- Carries the right end of a folding shelf on a round cooker; 4,000 a year.
- Datum: the cooker's axis; y outward through the shelf's middle, x to the right, z = 0 at mid-height of the steel band round the cooker.
- Band: 332.8 mm outer radius, 30 mm high, with M8 studs standing out radially at 41° and 46° from y towards x.
- The shelf rail's outer face runs at x = 197.
- The rail's 8 mm pivot pin sits at y = 316, z = 5 in use. It moves out to y = 337 for folding, and drops in from above at y = 329.
- A fixed 8 mm pin is needed at y = 287.9, z = 6.8; the rail's nose hooks under it.
- Folded, the end of the rail's flange must stop at z = −15, between y = 320 and 322. Raised, the flange's top starts at y = 336.6, z = −8.8, and rises outward at 2.5°.
- Load: 50 N at y = 497. Outdoors.

The pins are only 28 mm apart and the load is 181 mm beyond the pivot, so the fixed pin takes 50 x 181 / 28 = 323 N upward and the pivot 373 N downward. That twists the foot by about 9 Nm, or 43 MPa in a 30 x 4.76 mm section. S355 plate bears it easily.

The plate stands 0.5 mm outside the rail. A slot, 8.3 mm high, guides the pivot pin over its 21 mm of travel, and an 8.4 mm notch opens it upward at y = 329. The notch needs no loose part, but a half-pulled shelf can be lifted out through it.

The lower edge lies at z = −15 as far as the folded flange needs its stop, then steps up to −5 to clear the flange of the raised shelf.

The blank is laser-cut, its foot rolled to the band and bent. Slots of 11.5 x 8.5 mm pass the splayed studs. The fixed pin is welded into its 8.2 mm hole before powder coating.

The model, in FreeCAD:

```python
"""Shelf bracket right."""

import FreeCAD as App
import Part
from FreeCAD import Vector
from math import asin, atan, cos, degrees, hypot, radians, sin

cheek_t = 6.35  # here it only sets how deep the stud slots are cut
plate_t = 4.76
band_t = plate_t  # the band round the cooker is as thick as the bracket
lead_flat = 6.5  # between a rolled length and a bend
band_r = 328
band_h = 30
foot_end = 2.5
foot_slot = (11.5, 8.5)  # long for the studs' splay, and narrow so that a foot bears on its studs
bracket_studs = (41, 46)
band_out = band_r + band_t
shelf_y = 316
shelf_h = 5
shelf_rise = 2.5
shelf_pull = 21
shelf_entry = 13
web_x = 197
bracket_h = 10
bracket_x = web_x + 0.5
pin_d = 8
lock_pin = (-28, 3)


def polar(r, angle):
    return Vector(r * sin(radians(angle)), r * cos(radians(angle)), 0)


def radial(r, angle):
    """A placement on a hoop, with its z axis pointing outward."""
    out = polar(1, angle)
    return App.Placement(out * r, App.Rotation(Vector(out.y, -out.x, 0), Vector(0, 0, -1), out))


def slot(length, d, depth):
    """A slot along x, centred on the origin and reaching depth to either side of the XY plane."""
    x, r = (length - d) / 2, d / 2
    edges = [
        Part.LineSegment(Vector(-x, -r, -depth), Vector(x, -r, -depth)),
        Part.Arc(Vector(x, -r, -depth), Vector(x + r, 0, -depth), Vector(x, r, -depth)),
        Part.LineSegment(Vector(x, r, -depth), Vector(-x, r, -depth)),
        Part.Arc(Vector(-x, r, -depth), Vector(-x - r, 0, -depth), Vector(-x, -r, -depth)),
    ]
    return Part.Face(Part.Wire([e.toShape() for e in edges])).extrude(Vector(0, 0, 2 * depth))


def leave_hoop(r, x, t):
    """Where a strip rolled to radius r bends out into an arm at x: the angle, the bend's radius, and the arm's first y."""
    bend = 2.2 * t
    angle = degrees(asin((x + bend) / hypot(r + bend, lead_flat)) + atan(lead_flat / (r + bend)))
    return angle, bend, polar(r + bend, angle).y + polar(lead_flat, angle).x


def footed_plate(t, x, studs, reach, outline, holes):
    """A plate with a foot on the band's studs; outline and holes (y, z, d) as seen from its side."""
    r, end = band_out + t / 2, studs[-1] + foot_end
    angle, bend, y = leave_hoop(r, x, t)

    def on_bend(radius, a):
        return Vector(x + bend, y, 0) - polar(radius, a)

    r_in, r_out = r - t / 2, r + t / 2
    bend_in, bend_out = bend + t / 2, bend - t / 2
    middle, turn = (end + angle) / 2, (angle + 90) / 2
    arm_in, arm_out = Vector(x - t / 2, y, 0), Vector(x + t / 2, y, 0)
    tip_in, tip_out = Vector(x - t / 2, reach, 0), Vector(x + t / 2, reach, 0)
    edges = [
        Part.Arc(polar(r_in, end), polar(r_in, middle), polar(r_in, angle)),
        Part.LineSegment(polar(r_in, angle), on_bend(bend_in, angle)),
        Part.Arc(on_bend(bend_in, angle), on_bend(bend_in, turn), arm_in),
        Part.LineSegment(arm_in, tip_in),
        Part.LineSegment(tip_in, tip_out),
        Part.LineSegment(tip_out, arm_out),
        Part.Arc(arm_out, on_bend(bend_out, turn), on_bend(bend_out, angle)),
        Part.LineSegment(on_bend(bend_out, angle), polar(r_out, angle)),
        Part.Arc(polar(r_out, angle), polar(r_out, middle), polar(r_out, end)),
        Part.LineSegment(polar(r_out, end), polar(r_in, end)),
    ]
    profile = Part.Face(Part.Wire([e.toShape() for e in edges]))
    plate = profile.translated(Vector(0, 0, -band_h)).extrude(Vector(0, 0, 2 * band_h))

    points = [Vector(0, *p) for p in [(200, band_h / 2), (200, -band_h / 2), *outline]]
    side = Part.Face(Part.makePolygon(points + points[:1])).extrude(Vector(band_r, 0, 0))
    side = side.makeFillet(5, [e for e in side.Edges if e.BoundBox.XLength > band_r / 2])
    plate = plate.common(side)
    for hole_y, hole_z, d in holes:
        plate = plate.cut(Part.makeCylinder(d / 2, band_r, Vector(0, hole_y, hole_z), Vector(1, 0, 0)))
    for a in studs:
        stud_slot = slot(*foot_slot, 2 * cheek_t)
        stud_slot.Placement = radial(band_out, a)
        plate = plate.cut(stud_slot)
    return plate


shelf_place = App.Placement(Vector(0, shelf_y, shelf_h), App.Rotation(Vector(1, 0, 0), shelf_rise))
lock_at = shelf_place.multVec(Vector(0, *lock_pin))

end, low = shelf_y + shelf_pull + bracket_h, shelf_h - bracket_h
outline = [(shelf_y + 9, -band_h / 2), (shelf_y + 16, low), (end, low), (end, band_h / 2)]
bracket = footed_plate(
    plate_t, bracket_x + plate_t / 2, bracket_studs, 400, outline, [(lock_at.y, lock_at.z, pin_d + 0.2)]
)
pull_slot = slot(shelf_pull - 0.3 + pin_d + 0.3, pin_d + 0.3, band_r)
pull_slot.Placement = App.Placement(
    Vector(0, shelf_y + shelf_pull / 2, shelf_h + 0.15),
    App.Rotation(Vector(0, 1, 0), Vector(0, 0, 1), Vector(1, 0, 0)),
)
# the pivot pin drops in here
entry_w = pin_d + 0.4
entry = Part.makeBox(band_r, entry_w, 2 * bracket_h, Vector(0, shelf_y + shelf_entry - entry_w / 2, shelf_h))

result = bracket.cut(pull_slot).cut(entry).removeSplitter()
Part.show(result)
```
